Please design one leg of a wishbone for a 350 kg car. It joins a pivot sleeve to a ball joint cup.

Datum is the sleeve's centre. The sleeve is 30 mm in diameter and 34 mm long, and lies along the car. The cup is 40 mm in diameter and 28 mm high with an upright axis, 240 mm outboard and 123 mm along the car. The sleeve turns between two fork plates whose inner faces are 40 mm apart; they reach 18 mm outboard of its axis.

Hard braking pulls the cup along the car with 1.9 kN, shared with a second leg whose sleeve is 260 mm away. A bump lifts the cup with 1.7 kN against a spring 90 mm inboard of it. Wet, stony roads. 240 a year.

A straight tube would be simplest, but it would leave the sleeve at 27 degrees. At the fork's edge a 25 mm tube would then reach 23 mm sideways, where only 20 mm are free.

So the leg leaves the sleeve squarely and bends once, by 40 degrees at a 60 mm radius, toward the cup. Both ends are notched to the diameters they meet, 30 and 40 mm, for a close weld.

The tube is S355, 25 x 2.5 mm, with a section modulus of 906 mm³.

- **Braking:** half of 1.9 kN at 93 mm from the sleeve gives 89 N m at the bend, or 98 MPa. The pull along the leg adds about 10.
- **Bump:** if this leg took everything, 1.7 kN at 117 mm along the tube would give about 220 MPa. S235 would have almost no reserve there; S355 has a third.

The leg is flat and symmetrical about its plane, so turned over it also serves the other side.

The model, in CadQuery:

```python
"""Short leg."""

from math import cos, radians, sin, tan
import cadquery as cq

STATION = 130
PIVOT_X = 185
KINGPIN_X = 425
ARM = KINGPIN_X - PIVOT_X
CASTER_Y = 7  # the cup lies so far from the middle between the wishbone's two sleeves, toward this one
LEG_D, LEG_WALL, LEG_BEND_R, LEG_ANGLE = 25, 2.5, 60, 40
SLEEVE_D = 30
CUP_D = 40

SHORT_LEG = STATION - CASTER_Y
LEG_ENDS = (9, 16.5)  # the tube stops so far from the axes of sleeve and cup


def leg_corner(span):
    return ARM - span / tan(radians(LEG_ANGLE))


span = SHORT_LEG

way, cup = cq.Vector(cos(radians(LEG_ANGLE)), -sin(radians(LEG_ANGLE))), cq.Vector(ARM, -span)
corner = cq.Vector(leg_corner(span), 0)
setback = LEG_BEND_R * tan(radians(LEG_ANGLE / 2))  # from the corner to either end of the bend
bend_end = corner + way * setback
leg_end = cup - way * LEG_ENDS[1]

path = (
    cq.Workplane("XY")
    .moveTo(LEG_ENDS[0], 0)
    .lineTo(corner.x - setback, 0)
    .tangentArcPoint((bend_end.x, bend_end.y), relative=False)
    .lineTo(leg_end.x, leg_end.y)
)
leg = (
    cq.Workplane("YZ", origin=(LEG_ENDS[0], 0, 0))
    .circle(LEG_D / 2)
    .circle(LEG_D / 2 - LEG_WALL)
    .sweep(path)
)
sleeve_bore = cq.Workplane("XZ").circle(SLEEVE_D / 2).extrude(LEG_D, both=True)
cup_bore = cq.Workplane("XY").center(cup.x, cup.y).circle(CUP_D / 2).extrude(30, both=True)

result = leg.cut(sleeve_bore).cut(cup_bore)
```
